A servo's third reduction needs its wheel: 4 : 1, with 1.0 N m on it at stall. Take the top of the output gear's teeth, which turn just below, as height 0; mm throughout. The driving pinion has 9 teeth, module 0.4, shift +0.4, 20°, hardened; its axis is 9.1 away and its teeth reach up to 2.2. On the opposite side, 11 from our axis, the output shaft passes, 6.5 across. A fixed bush face lies at 2.4. The wheel must turn a steel pinion on its own axis, whose upper end is 5.33 across and 2 long, with a shoulder 6.4 across below. It runs in grease, in a closed case. Volume: 200,000 a year.

Four to one on 9 teeth gives 36. At stall the teeth carry 1.0 / 0.0072 = 140 N, so I use 16MnCr5, hobbed and case-hardened.

At standard proportions the axes would stand 9.0 mm apart. The driving pinion's +0.4 shift alone would open that too far, so the wheel takes -0.14, and together they give 9.1. The tips are then 15.1 mm across and pass the output shaft with 0.2 mm to spare.

Only 2.4 mm of height is free. The wheel is a flat disc 2 mm thick, which leaves 0.2 mm above and below and covers the full length of the pinion's end.

The bore is 5.3 mm, a 0.03 mm press on the pinion. A 0.15 mm countersink on the pinion's side leads it in and stays within the 6.4 mm shoulder. A disc without a hub is also quick to make: the hob passes straight through.

CAD program (CadQuery, mm):

```python
"""Third wheel, drawn upside down: z = 0 is its upper face, at height 2.2 in the brief, and the countersunk face at z = 2 looks down to the pinion's shoulder."""

import math
import cadquery as cq

EDGE_BREAK = 0.15
PRESSURE_ANGLE, BACKLASH = 20, 0.015  # off each gear's teeth
TOPPING = 0.04  # off the tip circle of a shifted pinion, so that its teeth keep a land
WHEEL_3 = (0.4, 36, -0.14)
WHEEL_3_H = 2
WHEEL_3_BORE = 5.3


def tip_d(gear):
    module, teeth, shift = gear
    return module * (teeth + 2 + 2 * shift) - TOPPING * (shift > 0)


def teeth_outline(gear):
    """An involute gear with one tooth on +x."""
    module, teeth, shift = gear
    pressure = math.radians(PRESSURE_ANGLE)
    base, tip = module * teeth / 2 * math.cos(pressure), tip_d(gear) / 2
    root = module * (teeth / 2 - 1.25 + shift)
    thickness = module * (math.pi / 2 + 2 * shift * math.tan(pressure)) - BACKLASH

    def polar(radius, angle):
        return (radius * math.cos(angle), radius * math.sin(angle))

    def flank(radius, side, turn):
        roll = math.acos(min(base / radius, 1))
        half = thickness / (module * teeth) + math.tan(pressure) - pressure - math.tan(roll) + roll
        return polar(radius, turn + side * half)

    blend = root + 0.35 * module  # where the hob's round tip leaves the flank
    foot = max(base, blend)
    radii = [foot + (tip - foot) * share for share in (0, 0.15, 0.4, 0.7, 1)]
    pitch = 2 * math.pi / teeth

    outline = cq.Workplane("XY").moveTo(*flank(blend, -1, 0))
    for k in range(teeth):
        turn = k * pitch
        if blend < base:
            outline = outline.lineTo(*flank(base, -1, turn))
        outline = (
            outline.spline([flank(r, -1, turn) for r in radii[1:]], includeCurrent=True)
            .threePointArc(polar(tip, turn), flank(tip, 1, turn))
            .spline([flank(r, 1, turn) for r in radii[-2::-1]], includeCurrent=True)
        )
        if blend < base:
            outline = outline.lineTo(*flank(blend, 1, turn))
        outline = outline.threePointArc(polar(root, turn + pitch / 2), flank(blend, -1, turn + pitch))
    return outline.close()


gear = WHEEL_3
height = WHEEL_3_H
bore = WHEEL_3_BORE

wheel = (
    teeth_outline(gear)
    .extrude(height)
    .faces(">Z")
    .workplane(origin=(0, 0, height))
    .cskHole(bore, bore + 2 * EDGE_BREAK, 90)
)

result = wheel
```
